- Holds a servo motor square and central behind a robot joint's reducer, and closes the grease space between them.
- Datum: the reducer flange's rear face, on the common axis.
- Reducer: flange 236 diameter, twelve M10 screws on 214. Its 170 spigot reaches 30 behind the flange. It carries an O-ring at 186 diameter.
- Housing: flat face with a 186 bore and the matching M10 threads. The screws clamp reducer, this part and housing together.
- Motor: face 48 behind the datum, to suit its gear; pilot 110 x 3, four M8 screws on 145 from behind, O-ring at 120.
- Torque through the clamped joint: 3,000 Nm peak.
- 20 a year.

Every interface is round and on one axis, so this is a lathe part. Turning both bores and the outer spigot on one axis keeps motor and reducer in line. I use 6061-T6 because the joint hangs far out on the arm.

A 236 mm flange, 10 mm thick, lies between reducer and housing. Behind it a cup of 185.9 mm enters the housing's bore and reaches the motor's face at 48 mm. The cup's 170 mm bore is 32 mm deep, 2 mm more than the spigot needs. That leaves a 16 mm floor, which gives the motor's M8 screws two diameters of thread around its 110 mm pilot bore.

Both O-rings meet plain turned faces inside the screw circles. The motor's four threads open into the grease space, so their screws are set in thread locker.

Friction carries the torque. At 25 kN a screw, 12 × 25 kN × 0.15 × 0.107 m = 4.8 kNm, against 3.0.

The part in FreeCAD (millimetres):

```python
"""Elbow motor plate. z = 0 under the reducer's flange."""

import math
import FreeCAD as App
import Part
from FreeCAD import Vector

CLEAR = {3: 3.4, 4: 4.5, 5: 5.5, 6: 6.6, 8: 9, 10: 11, 12: 13.5, 16: 17.5}  # ISO 273 medium holes
SLIP = 0.1
LEAD = 0.8  # lead-in chamfer of seats and spigots
SERVO = {"large": (160, 245, 130, 185, 10, 18, 28, 55), "medium": (130, 180, 110, 145, 8, 14, 22, 55), "small": (60, 132, 50, 70, 5, 8, 14, 30)}
CASE = {1: (356, 22, 330, 16, 12, 290, 70), 2: (300, 24, 272, 12, 12, 244, 70), 3: (236, 18, 214, 12, 10, 170, 30), 4: (230, 22, 206, 8, 8, 170, 34), 5: (136, 10, 122, 8, 6, 108, 2), 6: (112, 12, 100, 6, 5, 84, 4)}
ELBOW_BORE = 186
PLATE3 = 10
PLATE3_DEEP = 38


def ring(pcd, count, start=0, at=(0, 0)):
    turns = [math.radians(start + 360 * k / count) for k in range(count)]
    return [(at[0] + pcd / 2 * math.cos(a), at[1] + pcd / 2 * math.sin(a)) for a in turns]


def turned(profile):
    """Revolves corners (diameter, z) about z."""
    points = [Vector(d / 2, 0, z) for d, z in profile]
    face = Part.Face(Part.makePolygon(points + points[:1]))
    return face.revolve(Vector(0, 0, 0), Vector(0, 0, 1), 360)


def drill(d, at, z0, z1):
    """Plain through holes between two faces, with 1 mm to spare at each end."""
    return [Part.makeCylinder(d / 2, z1 - z0 + 2, Vector(x, y, z0 - 1)) for x, y in at]


def servo_holes(size, at=(0, 0)):
    return ring(SERVO[size][3], 4, 45, at)


def case_holes(axis):
    _, _, pcd, count, *_ = CASE[axis]
    return ring(pcd, count, 0 if axis == 5 else 180 / count)


d, _, _, _, m, spigot, back = CASE[3]
bottom, cup = -PLATE3 - PLATE3_DEEP, ELBOW_BORE - SLIP
bore = SERVO["medium"][2]
floor = -(back + 2)

plate = turned([
    # flange and cup
    (spigot + 2 * LEAD, 0), (d, 0), (d, -PLATE3), (cup, -PLATE3), (cup, bottom + LEAD), (cup - 2 * LEAD, bottom),
    # servo seat
    (bore + 2 * LEAD, bottom), (bore, bottom + LEAD), (bore, floor),
    # reducer seat
    (spigot, floor), (spigot, -LEAD),
])
holes = drill(CLEAR[m], case_holes(3), -PLATE3, 0)
holes += drill(8, servo_holes("medium"), bottom, floor)

result = plate.cut(holes)
Part.show(result)
```
